This arm joins the front and rear wheels on one side of an 11 kg rover and swings ±20° on a 15 mm shaft, which reaches 19 mm into it from the body side and ends 7 mm beyond the steering axes. From the shaft's axis, a steering mount bolts up under each end, 190 mm fore and aft and 53 mm above, with four M4 clearance holes on 20 x 14 mm; an 8 mm plug drops in along the steering axis. Beneath, a tyre 150 mm across and 73 wide, centred 79 mm below the shaft and 18 mm outboard of the steering axis, steers ±90°. A wheel can press up with 56 N and sideways with 39 N at the ground, 154 mm below the shaft, and the swing's stop puts 11.5 N m into the shaft. A 5 mm lead with a 9.6 x 7.4 mm plug runs from each steering unit, 43 mm above the shaft, to the body side near the shaft, sheltered from stones. A 1 mm sheet cover closes the arm's body side with six M2.5 screws, which sit 10.5, 104 and 157.5 mm fore and aft of the shaft's axis and 14 mm above, 14 mm below and 63.5 mm above it. The shaft has an upright 5 mm cross hole, 10 mm in from the arm's body side. Six are needed a year.

Twist decides this part. A 39 N side load at the ground, 154 mm below the shaft, and 56 N acting 18 mm outboard turn the arm with 7.0 N m, while the upward load bends it by only a few MPa.

I mill it from 24 mm 6061-T6 plate. Each arm is a channel with a 2 mm outer skin, open toward the body so that the lead is laid in and not threaded. At its thinnest, with 2.5 mm flanges, the open channel sees about 53 MPa in shear, well below yield. The flanges thicken toward a solid 10 mm neck, where the wheel's moment enters, and the lower one also toward the hub. A 12.5 mm hole through the neck passes the plug, whose diagonal is 12.1 mm.

The underside rises from 106 mm outward, to let the steered tyre pass. The end tongues are 15 mm thick and take M4 threads 8 mm deep.

The shaft sits in a blind bore 20 mm deep with a 5 mm cross pin. The stop's 11.5 N m puts 770 N in each shear plane of that pin.

The part in build123d (millimetres):

```python
"""Rocker. X runs fore and aft from the shaft's axis, Y up from the ground, with the shaft's axis at Y = 154, and Z outward from the arm's body side.
STEER_Y, ROCKER_Y, ROCKER_PIN_Y and SHAFT_END count outward from the rover's middle."""

import math
from build123d import *

PITCH = {2: 0.4, 2.5: 0.45, 3: 0.5, 4: 0.7, 6: 1}
SMALL_R, LARGE_R = 3.5, 5.5  # inside corners for the 6 and 10 mm cutters
LEAD_IN = 0.4
STEER_X, STEER_Y = 190, 222
PIVOT_Z = 154
SHAFT_D = 15
SHAFT_END = 229
ROCKER_T = 24
ROCKER_SKIN = 2
ROCKER_Y = STEER_Y - ROCKER_T / 2
ROCKER_LOW, ROCKER_WAIST, ROCKER_TOP, TONGUE_Z = 135, 173, 222, 207
ROCKER_KNEE_X, ROCKER_NECK_X, ROCKER_TIP_X = 106, 162, 205
NECK_T = 10
POCKET_END_X = ROCKER_NECK_X - NECK_T
ROCKER_UNDERSIDE = [(ROCKER_KNEE_X, ROCKER_LOW), (ROCKER_NECK_X, 189)]
ROCKER_BACK = [(140, ROCKER_TOP), (93, ROCKER_WAIST)]
ROCKER_POCKET = [(16, 138.5), (90, 137.5), (118, 150), (POCKET_END_X, 185.5), (POCKET_END_X, 218), (141, 218), (94, 170.5), (16, 170.5)]
COVER_SCREWS = [(10.5, 168), (104, 140), (157.5, 217.5)]
LEAD_Z = 197
LEAD_HOLE = 12.5
ROCKER_PIN_Y = ROCKER_Y + 10
MOUNT_SCREWS = (20, 14)
PLUG_D = 8
DOWN = (Align.CENTER, Align.CENTER, Align.MAX)
BOTH = (1, -1)


def bore(d, depth):
    Cylinder(d / 2, depth, align=DOWN, mode=Mode.SUBTRACT)


def seat(d, depth):
    """A bore with a lead-in."""
    bore(d, depth)
    Cone(d / 2, d / 2 + LEAD_IN, LEAD_IN, align=DOWN, mode=Mode.SUBTRACT)


def tapped(m, depth, run_out=3):
    """A blind thread with the tap drill's run-out, in pitches, under it."""
    bore(m, depth)
    bore(m - PITCH[m], depth + run_out * PITCH[m])


def facing(way, points):
    """Places on a face that looks along way."""
    return [Location(Plane(origin=p, z_dir=way)) for p in points]


def bolt_square(sizes, z, at=(0, 0)):
    return [(at[0] + i * sizes[0] / 2, at[1] + j * sizes[1] / 2, z) for i in BOTH for j in BOTH]


def flipped(points):
    return [(-x, y) for x, y in reversed(points)]


def outline(points, radius=0, inset=0):
    """A polygon drawn in by inset, with its outer corners rounded."""
    area = sum(a[0] * b[1] - a[1] * b[0] for a, b in zip(points, [*points[1:], points[0]]))
    with BuildSketch(mode=Mode.PRIVATE) as sketch:
        Polygon(*(points if area > 0 else points[::-1]), align=None)
        if radius + inset:
            offset(amount=-radius - inset, kind=Kind.INTERSECTION)
        if radius:
            offset(amount=radius)
    return sketch.sketch


def pocket(z, shapes, depth):
    """Pockets from the face at z: downward, or upward for a negative depth."""
    extrude([Pos(0, 0, z) * f for s in shapes for f in s.faces()], amount=abs(depth), dir=(0, 0, -math.copysign(1, depth)), mode=Mode.SUBTRACT)


def round_corners(sketch, points, radius):
    fillet([sketch.vertices().sort_by_distance((*p, 0))[0] for p in points], radius)


def rocker_outline(end):
    half = [*ROCKER_UNDERSIDE, *end, *ROCKER_BACK]
    with BuildSketch(mode=Mode.PRIVATE) as sketch:
        Polygon(*half, *flipped(half), align=None)
        for s in BOTH:
            round_corners(sketch, [(s * x, z) for x, z in (ROCKER_UNDERSIDE[0], *ROCKER_BACK)], 8)
    return sketch.sketch


tongue = [(ROCKER_NECK_X, TONGUE_Z), (ROCKER_TIP_X, TONGUE_Z), (ROCKER_TIP_X, ROCKER_TOP)]
with BuildPart() as rocker:
    with BuildSketch() as side:
        add(rocker_outline(tongue))
        round_corners(side, [(s * ROCKER_NECK_X, TONGUE_Z) for s in BOTH], SMALL_R)
    extrude(amount=ROCKER_T)
    pocket(0, [outline(p, LARGE_R) for p in (ROCKER_POCKET, flipped(ROCKER_POCKET))], ROCKER_SKIN - ROCKER_T)
    with Locations(facing((0, 0, -1), [(0, PIVOT_Z, 0)])):
        seat(SHAFT_D, SHAFT_END - ROCKER_Y + 1)
    with Locations(facing((0, -1, 0), [(0, ROCKER_LOW, ROCKER_PIN_Y - ROCKER_Y)])):
        bore(5, ROCKER_WAIST - ROCKER_LOW)
    with Locations(facing((0, 0, -1), [(s * x, z, 0) for s in BOTH for x, z in COVER_SCREWS])):
        tapped(2.5, 6)
    for s in BOTH:
        with Locations(facing((0, -1, 0), [(x, TONGUE_Z, z) for x, z, _ in bolt_square(MOUNT_SCREWS, 0, (s * STEER_X, ROCKER_T / 2))])):
            tapped(4, 8)
        with Locations(facing((0, 1, 0), [(s * STEER_X, ROCKER_TOP, ROCKER_T / 2)])):
            bore(PLUG_D + 0.5, ROCKER_TOP - TONGUE_Z)
        with Locations(facing((s, 0, 0), [(s * ROCKER_NECK_X, LEAD_Z, ROCKER_T / 2)])):
            bore(LEAD_HOLE, NECK_T + 1)

result = rocker.part
```
